Two of these guide the carriage of a hand-pulled potato press, so 3,000 are needed a year. Heights are from the top of the iron boss in which each one stands. Below it lies a reamed 12 mm bore, 17 mm deep, followed by an M10 thread down to 35 mm. Above it a 45 mm long iron sleeve with a 13 mm bore slides, its lower end moving between 0 and 109 mm. With dull blades the sleeve pushes each rod sideways with up to 210 N, at most 80 mm up. Potato juice and daily wiping are normal, and the sleeve is greased.

A sliding fit and a stiff root are what this rod needs. I turn it from C45 bar, grind the shaft and spigot, and hard chrome it against wear and juice. The shaft is 12.92 mm, which leaves 0.08 mm in the sleeve. It is 184 mm long, so the sleeve's upper end, at 154 mm, never leaves it.

An 11.98 mm spigot, 16 mm long, keeps the rod upright in the reamed bore, since a thread alone would let it lean. The M10 end, 17 mm long with a relief behind the thread, pulls the shoulder down onto the boss. The spigot is the weak section: 210 N × 80 mm over 169 mm³ is 100 MPa, which C45 carries easily. Ten shallow rings mark the tip. The lowest lies above the sleeve's highest position, so they never run in the bore.

The part in FreeCAD (millimetres):

```python
"""Guide rod."""

import FreeCAD as App
import Part
from FreeCAD import Vector

ROD_D, ROD_PLAY, ROD_L = 13, 0.08, 184
SPIGOT_D = 12
SPIGOT_PLAY = 0.02
SPIGOT_L = 16
STUD_D, STUD_L, STUD_RELIEF = 10, 17, (7.8, 2.5)  # its M10 end screws into the table
ROD_RINGS, ROD_RING_W, ROD_RING_D = [4 + 2.5 * k for k in range(10)], 0.9, 11.8
RELIEF_D = 4.5
RELIEF_W = 1.6


def chamfered_cylinder(radius, length, chamfer, z=0):
    """A cylinder that stands on z, its top edge chamfered."""
    body = Part.makeCylinder(radius, length - chamfer, Vector(0, 0, z))
    tip = Part.makeCone(radius, radius - chamfer, chamfer, Vector(0, 0, z + length - chamfer))
    return body.fuse(tip)


def thread_end(length, d=6, relief=(RELIEF_D, RELIEF_W), lead=0.7):
    """A threaded end that rises from a shoulder on z = 0."""
    neck, width = relief
    end = chamfered_cylinder(d / 2, length - width, lead, width)
    return end.fuse(Part.makeCylinder(neck / 2, width))


rod = chamfered_cylinder((ROD_D - ROD_PLAY) / 2, ROD_L, 1)
spigot = Part.makeCylinder((SPIGOT_D - SPIGOT_PLAY) / 2, SPIGOT_L, Vector(0, 0, -SPIGOT_L))
stud = thread_end(STUD_L, STUD_D, STUD_RELIEF, 1)
stud.rotate(Vector(0, 0, 0), Vector(1, 0, 0), 180)
stud.translate(Vector(0, 0, -SPIGOT_L))

rings = []
for z in ROD_RINGS:
    base = Vector(0, 0, ROD_L - z - ROD_RING_W / 2)
    outer = Part.makeCylinder(ROD_RING_D / 2 + 2, ROD_RING_W, base)
    rings.append(outer.cut(Part.makeCylinder(ROD_RING_D / 2, ROD_RING_W, base)))

result = rod.multiFuse([spigot, stud]).cut(rings).removeSplitter()
Part.show(result)
```
